The front plate of a positioner's head carries the slewing ring and its drive. Datum: the ring's axis, seen from the table.

It is welded between flanks 720 mm apart and 820 high, centred on the axis. The ring's inner race centres on its outside, 448 mm, with sixteen M16 screws on 393. Its gear has 112 teeth of module 5; the pinion has 18 and stands 51 degrees above level, to the right. The reducer comes from behind: 130 spigot, 200 flange with eight tapped M12 holes on 165, at 45 degree steps from level. Nothing adjusts the mesh.

Two brush holders, 46 across, pass through 105 left and right, each with M6 screws 32 above and below. An M10 terminal post sits 105 below the axis. A gear guard takes M6 screws on 630, at 131, 231 and 331 degrees.

The load tips the ring with 10 kN m. 60 a year.

Since nothing adjusts the mesh, the centre distance, 5 × (112 + 18) / 2 = 325 mm, must come from the machine tool. The plate is flame-cut from 30 mm S355 and welded into the head. Then the ring's seat and the reducer's bore are milled in one holding.

The ring's seat is 4 mm deep, enough to clean up what welding has warped, and its outer wall centres the race. That leaves 26 mm for the sixteen M16 threads. The reducer's flange gets a seat 2 mm deep, 204 across, in the back.

The flange is tapped, so its screws come from the table's side. Three of the eight holes lie behind the slewing ring; I use the other five. Their heads are sunk 13 mm, with 15 mm of steel left under them.

The brush holders get 47 mm holes. The guard's threads are blind, and those of the post and the holders go through.

The part in FreeCAD (millimetres):

```python
"""Head face."""

import math
import FreeCAD as App
import Part
from FreeCAD import Vector

LEAD_IN = 1
PITCH = {4: 0.7, 5: 0.8, 6: 1, 8: 1.25, 10: 1.5, 12: 1.75, 16: 2}
CLEAR = {4: 4.5, 5: 5.5, 6: 6.6, 8: 9, 10: 11, 12: 13.5, 16: 17.5}
COUNTERBORE = {8: (15, 8.5), 12: (20, 13), 16: (26, 17)}
EDGE_TAP = 14  # depth of the blind M6 threads for the guard
HEAD_L, HEAD_Y, HEAD_T = 820, 380, 20
HEAD_IN = HEAD_Y - HEAD_T
FACE_T = 30
FACE_SEAT = 4
RING_IN = 357
RING_BALLS = 450
INNER_BOLTS = 393
INNER_HOLES = 16
MODULE = 5
RING_TEETH = 112
PINION_TEETH = 18
PINION_ANGLE, PINION_R = 51, MODULE * (RING_TEETH + PINION_TEETH) / 2  # the reducer's motor points left; this angle leaves 63 between its end and the left flank, so that it comes off in place
GUARD_BOLTS = 630
GUARD_FEET = (80, 180, 280)
FLANGE_BOLTS = 165
FLANGE_SPIGOT = 130
FLANGE_SEAT, FLANGE_SEAT_D = 2, 204  # milled in the back of the head's face
REDUCER_ANGLES = range(-45, 136, 45)  # five of the flange's eight holes lie clear of the ring's teeth, and take screws from the table's side
BRUSH_Y = 105
HOLDER_BOLTS = 64
HOLDER_SEAT, POST_AT = 47, (0, -105)
SIDES = (-1, 1)


def polar(radius, angle):
    return (radius * math.cos(math.radians(angle)), radius * math.sin(math.radians(angle)))


def round_of(circle, count, start=0):
    return [polar(circle / 2, start + 360 * k / count) for k in range(count)]


def revolved(points):
    """A solid turned about the z axis from (radius, z) points."""
    corners = [Vector(r, 0, z) for r, z in points]
    profile = Part.Face(Part.makePolygon(corners + corners[:1]))
    return profile.revolve(Vector(0, 0, 0), Vector(0, 0, 1), 360)


def bore_cutter(d, length):
    """A through bore from z = 0 to length, with a lead-in at both mouths."""
    r = d / 2
    return revolved([(0, 0), (r + LEAD_IN, 0), (r, LEAD_IN), (r, length - LEAD_IN), (r + LEAD_IN, length), (0, length)])


def tap_cutter(d, deep):
    """A blind tapped hole down from z = 0, drilled three pitches further."""
    thread = rod_z(d, -deep, 0)
    drill = rod_z(round(d - PITCH[d], 1), -deep - 3 * PITCH[d], 0)
    return thread.fuse(drill).removeSplitter()


def rod_z(d, z0, z1, x=0, y=0):
    return Part.makeCylinder(d / 2, z1 - z0, Vector(x, y, z0))


PINION_AT = polar(PINION_R, PINION_ANGLE)
REDUCER_HOLES = [(PINION_AT[0] + x, PINION_AT[1] + y) for x, y in (polar(FLANGE_BOLTS / 2, angle) for angle in REDUCER_ANGLES)]
INNER_HOLE_AT = round_of(INNER_BOLTS, INNER_HOLES)
GUARD_HOLES = [polar(GUARD_BOLTS / 2, PINION_ANGLE + angle) for angle in GUARD_FEET]
BRUSH_AT = [(way * BRUSH_Y, 0) for way in SIDES]
HOLDER_HOLES = [(x, y + way * HOLDER_BOLTS / 2) for x, y in BRUSH_AT for way in SIDES]
FACE_SEAT_D = (RING_IN - 6, RING_BALLS - 2 + 0.1)  # the inner ring centres on its outside

face = Part.makeBox(2 * HEAD_IN, HEAD_L, FACE_T, Vector(-HEAD_IN, -HEAD_L / 2, 0))
inner, outer = (d / 2 for d in FACE_SEAT_D)
ring_seat = revolved([  # seat of the slewing ring
    (inner, FACE_T),
    (inner, FACE_T - FACE_SEAT),
    (outer, FACE_T - FACE_SEAT),
    (outer, FACE_T - LEAD_IN),
    (outer + LEAD_IN, FACE_T),
])
face = face.cut(ring_seat)
face = face.cut(rod_z(FLANGE_SEAT_D, 0, FLANGE_SEAT, *PINION_AT))
face = face.cut(bore_cutter(FLANGE_SPIGOT, FACE_T - FLANGE_SEAT).translated(Vector(*PINION_AT, FLANGE_SEAT)))

through = [rod_z(CLEAR[12], -1, FACE_T + 1, x, y) for x, y in REDUCER_HOLES]
through += [rod_z(16, -1, FACE_T + 1, x, y) for x, y in INNER_HOLE_AT]  # M16
through += [rod_z(6, -1, FACE_T + 1, x, y) for x, y in HOLDER_HOLES]  # M6
through.append(rod_z(10, -1, FACE_T + 1, *POST_AT))  # M10
through += [rod_z(HOLDER_SEAT, -1, FACE_T + 1, x, y) for x, y in BRUSH_AT]
face = face.cut(through)

blind = [rod_z(COUNTERBORE[12][0], FACE_T - COUNTERBORE[12][1], FACE_T, x, y) for x, y in REDUCER_HOLES]
blind += [tap_cutter(6, EDGE_TAP).translated(Vector(x, y, FACE_T)) for x, y in GUARD_HOLES]
face = face.cut(blind)

result = face
Part.show(result)
```
